A walking robot's hip has a level plate, 8 mm thick, with an upright plate, 6 mm thick, screwed to its front end. The upright one carries a motor, and the leg's load tries to open and close the corner. I want a brace across it, on the one side where both plates' edges lie in the same plane.

Take the leg's yaw axis and the level plate's mid-thickness as datum. The level plate's edge has M3 threads 20 and 33 mm ahead of the axis. The upright plate lies 44.5 to 50.5 mm ahead, with M3 threads in the middle of its edge, 13 and 25 mm down. All are 6 mm deep. Behind the upright plate the level one has a lip, 8 mm thick, that reaches 23 mm down and takes a second row of the plates' screws, 18 mm below the first. The lip's side lies 3 mm inside the plates' edges, clear of the brace.

The worst moment on the corner is 33.5 Nm + 250 N x 61 mm = 49 Nm. The plates' own screws take most of it; allow a tenth, 5 Nm, for the brace. Ten a year, used indoors.

Four threads in one plane call for a flat piece, and at ten a year laser cutting needs no tooling. I use 7075 sheet, 3 mm thick.

The shape is a rounded triangle that fills the corner. Its straight long side runs from the lowest hole to the rearmost one, the line along which the corner would open. It keeps 5 mm of material round both of those hole centres.

The line between the two pairs of screws passes 14 mm from the corner, so 5 Nm puts 5 / 0.014 = 357 N through the brace, about 180 N a screw. Clamping friction can hold that, so plain 3.4 mm clearance holes do, and the brace needs no reaming to match the two plates. There is no window in it: the piece is too small for one to save any useful weight.

CAD program (OpenSCAD, mm):

```openscad
// Hip gusset.

$fn = 96;

CLEAR_3 = 3.4;
ROLL_T = 6;
ROLL_BACK = -44.5;
GUSSET_T = 3;
GUSSET_TOP_Y = [-33, -20];
GUSSET_FRONT_Z = [-13, -25];

eps = 0.01;

GUSSET_HOLES = concat(
    [for (y = GUSSET_TOP_Y) [y, 0]],
    [for (z = GUSSET_FRONT_Z) [ROLL_BACK - ROLL_T / 2, z]]
);


// The face inside a band laid round circles [x, y, r].
module wrap(circles) {
    hull()
        for (c = circles)
            translate([c[0], c[1]])
                circle(r = c[2]);
}


// Holes down into a top face at height face.
module drill(face, points, d, depth) {
    for (p = points)
        translate([p[0], p[1], face - depth - eps])
            cylinder(d = d, h = depth + 2 * eps);
}


module gusset() {
    difference() {
        linear_extrude(GUSSET_T)
            wrap([
                [ROLL_BACK - ROLL_T, 3, 2],
                [ROLL_BACK - ROLL_T / 2, GUSSET_FRONT_Z[1], 5],
                [GUSSET_TOP_Y[1], 0, 5]
            ]);
        drill(GUSSET_T, GUSSET_HOLES, CLEAR_3, GUSSET_T);
    }
}

gusset();
```
